The foam float on top of an underwater robot must be held 85 mm above the chassis plate at four points. At each, an M6 screw comes up through the plate into a metal insert in the float, and something has to keep the distance when the screw is tightened to about 6 kN.

The insert's lower face is 12.8 mm across, flush with the foam. Two of the four supports pass through 13 mm holes in other foam blocks. All are under salt water, and 160 are needed a year.

The screw already ties the float down, so the post only has to resist compression. A length of tube does that, slipped over the screw: 6061-T6, sawn to 85 mm and anodised against salt water.

The outside is 12 mm, for two reasons. It passes through the 13 mm holes, and its whole end bears on the insert's 12.8 mm face, so no clamping load reaches the foam. The 2.5 mm wall leaves a 7 mm bore, 1 mm more than the screw.

The section is π/4 × (12² - 7²) = 75 mm², so 6 kN makes 80 MPa, about a third of the yield. No thread or shoulder is needed, and the saw sets the only size that matters, the length.

The model, in CadQuery:

```python
"""Float post."""

import cadquery as cq

CHASSIS_Z = 40
CHASSIS_T = 5
FLOOR = CHASSIS_Z + CHASSIS_T
POST_D = 12
POST_WALL = 2.5
FLOAT_Z = 130

result = (
    cq.Workplane("XY")
    .circle(POST_D / 2)
    .circle(POST_D / 2 - POST_WALL)
    .extrude(FLOAT_Z - FLOOR)
)
```
